Hoses and fibre of a robot's laser head must be held high above it, clear of the wrist. From the centre of the tool flange's face: the head's mounting plate, 132 mm wide with its front edges chamfered by 2.5 mm, has its front 158 mm out and spans 76 mm below to 22 above. Four M6 screws clamp the head through it, ±38 mm from the middle, 30 and 60 mm down; its sides have M5 threads 11 mm behind the front, 8 mm up and 46 down. The hose ring's centre belongs 135 mm out, 478 up and 6 to the right, seen from the head toward the wrist. Its foot, 70 x 32 mm, has two M6 threads 54 apart and lies 41 mm below the centre, on a plane that rises 30 degrees toward the wrist; on that plane it is turned by 30 degrees, clockwise from above. Hoses pull with 50 N. Every gram counts against the payload. 200 a year.

A tall, light post with a slanted seat on top can be one folded sheet. The foot becomes a channel, 138.3 mm wide outside, that slips over the mounting plate and is screwed through its back and both sides. An inside of 132 mm, the plate's own width, would leave a folded sheet no room to slip on. So the inside is 132.3 ± 0.2 mm; the side screws then draw the flanges in. At the top a tab of 80 mm folds over by 60 degrees, into the plane of the ring's foot.

The sheet is 3 mm. Four windows of 110 mm width take out weight and leave a 14 mm strip at each edge. With side flanges 22 to 30 mm deep, the weakest place is 68 mm up, where the flanges have narrowed to 22. There 50 N × 410 mm = 20.5 N m on about 660 mm³ gives 31 MPa.

The inner bend radius equals the thickness. 5052-H32 folds that tightly, whereas 6061-T6 would crack. Outline, windows and holes are laser-cut in the flat before folding.

The part in CadQuery (millimetres):

```python
"""Upright. A folded channel with windows; its tab carries the ring for the fibre and hoses."""

import math
import cadquery as cq

CLEAR = {3: 3.4, 4: 4.5, 5: 5.5, 6: 6.6, 8: 9, 10: 11, 12: 13.5, 20: 22}

ADAPTER_END = -140
HEAD_PLATE_T = 18
UPRIGHT_T, UPRIGHT_W, UPRIGHT_Z, TAB_L, TAB_ANGLE = 3, 138.3, (-70, 415), 80, 30  # inside, 0.3 wider than the mounting plate of 132, to slip on
HEAD_PLATE_X = ADAPTER_END - HEAD_PLATE_T
HEAD_BACK = HEAD_PLATE_X - UPRIGHT_T
UPRIGHT_WINDOWS, UPRIGHT_WINDOW_W = [(30, 117), (139, 185), (220, 274), (296, 363)], 110
UPRIGHT_FLANGE = [(26, UPRIGHT_Z[0]), (30, UPRIGHT_Z[0] + 14), (30, 22), (22, 68), (22, UPRIGHT_Z[1] - 10)]  # width, z
UPRIGHT_SCREWS = [(HEAD_PLATE_X + 11, z) for z in (8, -46)]
TILT = math.radians(TAB_ANGLE)
TAB_AT = cq.Plane(
    origin=(HEAD_BACK, 0, UPRIGHT_Z[1]),
    xDir=(math.cos(TILT), 0, math.sin(TILT)),
    normal=(-math.sin(TILT), 0, math.cos(TILT)),
)
RING_ALONG = 54
RING_TURN, RING_SCREW_SPAN = math.radians(30), 54
RING_SCREWS = [
    (RING_ALONG + s * RING_SCREW_SPAN / 2 * math.sin(RING_TURN), -6 + s * RING_SCREW_SPAN / 2 * math.cos(RING_TURN))
    for s in (-1, 1)
]

t, x, half, (low, high) = UPRIGHT_T, HEAD_BACK, UPRIGHT_W / 2, UPRIGHT_Z
tip, under = (TAB_AT.toWorldCoords((TAB_L, 0, z)) for z in (0, -t))
knee, neck = high - t * math.tan(math.radians(45 - TAB_ANGLE / 2)), UPRIGHT_FLANGE[-1][1]

# folded channel
inside = (
    cq.Workplane("XY", origin=(x + t, 0, low))
    .box(40, UPRIGHT_W - 2 * t, neck - low, centered=(False, True, False))
    .edges("|Z and <X")
    .fillet(t)
)
channel = (
    cq.Workplane("XY", origin=(x, 0, low))
    .box(40, UPRIGHT_W, neck - low, centered=(False, True, False))
    .edges("|Z and <X")
    .fillet(2 * t)
    .cut(inside)
)

# side view of the flanges
flanges = (
    cq.Workplane("XZ", origin=(0, half + 1, 0))
    .polyline([(x - 1, low), *[(x + w, z) for w, z in UPRIGHT_FLANGE], (x - 1, neck)])
    .close()
    .extrude(2 * (half + 1))
)

# bent tab
tab_half = half - 2 * t - 1
tab = (
    cq.Workplane("XZ", origin=(0, tab_half, 0))
    .polyline([(x, neck), (x + t, neck), (x + t, knee), (under.x, under.z), (tip.x, tip.z), (x, high)])
    .close()
    .extrude(2 * tab_half)
    .edges(cq.selectors.NearestToPointSelector((x, 0, high)))
    .fillet(2 * t)
    .edges(cq.selectors.NearestToPointSelector((x + t, 0, knee)))
    .fillet(t)
)

upright = channel.intersect(flanges).union(tab)

for z0, z1 in UPRIGHT_WINDOWS:
    window = (
        cq.Workplane("YZ", origin=(x, 0, (z0 + z1) / 2))
        .rect(UPRIGHT_WINDOW_W, z1 - z0)
        .extrude(t)
        .edges("|X")
        .fillet(3)
    )
    upright = upright.cut(window)

head_screws = (
    cq.Workplane("YZ", origin=(x, 0, -45))
    .rarray(76, 30, 2, 2)
    .circle(CLEAR[6] / 2)
    .extrude(t)
)
side_screws = (
    cq.Workplane("XZ", origin=(0, half, 0))
    .pushPoints(UPRIGHT_SCREWS)
    .circle(CLEAR[5] / 2)
    .extrude(UPRIGHT_W)
)
ring_screws = cq.Workplane(TAB_AT).pushPoints(RING_SCREWS).circle(CLEAR[6] / 2).extrude(-t)

result = upright.cut(head_screws).cut(side_screws).cut(ring_screws)
```
